- Keeps a wheel or a propeller on its peg, and comes off with a child's fingers.
- Peg: acetal, an octagon 9 mm over the flats at its root, 10.5 mm long, tapering 0.6 degrees a side, its tip chamfered 0.4 mm.
- The wheel takes up the first 4 mm of the peg with a hub 13 mm across; the cap sits against that.
- The propeller has a raised ring round its hub, 18.4 mm inside, and the cap must go down into it.
- Four of the seven caps sit inside a small wheel's rim, which is 22.4 mm inside at its outer edge and reaches 11.9 mm from the peg's root. The wheel slips freely on the peg.
- It should hold at least 20 N along the peg and let go below 80 N, after hundreds of uses.
- Must be easy to grasp, with no sharp edges.
- 140,000 a year, seven to a toy, so it has to cost next to nothing.

What matters is a grip that stays gentle although moulds and pegs vary by hundredths. A stiff socket would go from loose to immovable within that spread.

So the cap grips only where it can give. For the first 2.6 mm, within and just past the 18 mm flange, its bore stands clear of the peg. Beyond that, four ribs 1.5 mm wide press on the octagon with 0.04 mm of interference. They stand on the knob's wall, which is only 0.9 to 1.4 mm thick between them and can bend. I expect it to come off at about 30 N, to be tested.

The bore is 7.5 mm deep for 6.5 mm of peg, so the flange always seats first. The knob is 13 mm across and 9.5 mm high, with a 1.5 mm radius round its end for fingers. In a small wheel it stands only 1.6 mm out of the rim, too little to grasp. There a child pulls the wheel, and its hub pushes the cap off.

Left square, the flange's two outer edges would miss the need for no sharp edges, so both are rounded to 0.5 mm. Between them a band 0.6 mm wide stays straight, and the mould parts there.

Acetal springs back and resists wear through many uses. The shape pulls straight from a simple mould, without slides.

The part in build123d (millimetres):

```python
"""Cap. z = 0 is the face that sits on the wheel's hub, 4 mm from the peg's root; the knob points toward +z."""

from math import radians, tan
from build123d import *

RELIEF, LAND = 0.2, 1.5  # a socket's default relief behind its ribs, for which the cap has CAP_RELIEF, and the ribs' width
LEAD = 0.4  # lead-in chamfers
RIB_DRAFT = 0.6  # the taper of the peg and of the cap's bore, in degrees a side
FLANGE = 1.6
WHEEL_PEG = 9
WHEEL_HUB_LENGTH = 4
CAP_FLANGE, CAP_KNOB, CAP_LENGTH = 18, 13, 9.5
CAP_TIGHT, CAP_RELIEF, CAP_MOUTH = 0.04, 1.2, 2.6  # its ribs stand on a thin wall, past the stiff flange: it comes off with its wheel at 30 N
UP = Align.CENTER, Align.CENTER, Align.MIN
TAPER = tan(radians(RIB_DRAFT))


def octagon(flats, plane=Plane.XY):
    with BuildSketch(plane) as sketch:
        RegularPolygon(flats / 2, 8, major_radius=False, rotation=22.5)
    return sketch.sketch


def socket(flats, depth, through=False, relief=RELIEF):
    """The room of a tapered octagonal socket from z = 0 up, with a lead-in at its mouth and, if it goes through, at its far end. flats: over its ribs."""
    with BuildPart() as part:
        if relief:
            extrude(octagon(flats + relief), depth, taper=RIB_DRAFT)
            with PolarLocations(0, 2, 0, 180):
                Box(2 * flats, LAND, depth, align=UP, mode=Mode.SUBTRACT)
        extrude(octagon(flats), depth, taper=RIB_DRAFT)
        extrude(octagon(flats + 2 * LEAD), 2 * LEAD, taper=45)
        if through:
            extrude(octagon(flats + 2 * (LEAD - TAPER * depth), Plane.XY.offset(depth)), -2 * LEAD, taper=45)
    return part.part


flats = WHEEL_PEG - CAP_TIGHT - 2 * TAPER * WHEEL_HUB_LENGTH
with BuildPart() as part:
    Cone(CAP_KNOB / 2, CAP_KNOB / 2 - 0.3, CAP_LENGTH, align=UP)
    fillet(part.edges().filter_by(GeomType.CIRCLE).sort_by(Axis.Z)[-1], 1.5)
    Cylinder(CAP_FLANGE / 2, FLANGE, align=UP)
    fillet([edge for edge in part.edges().filter_by(GeomType.CIRCLE) if abs(edge.radius - CAP_FLANGE / 2) < 0.01], 0.5)  # no sharp edges for fingers
    extrude(octagon(flats + CAP_RELIEF), CAP_MOUTH, taper=RIB_DRAFT, mode=Mode.SUBTRACT)
    add(Pos(0, 0, CAP_MOUTH) * socket(flats - 2 * TAPER * CAP_MOUTH, CAP_LENGTH - 2 - CAP_MOUTH, relief=CAP_RELIEF), mode=Mode.SUBTRACT)

result = part.part
```
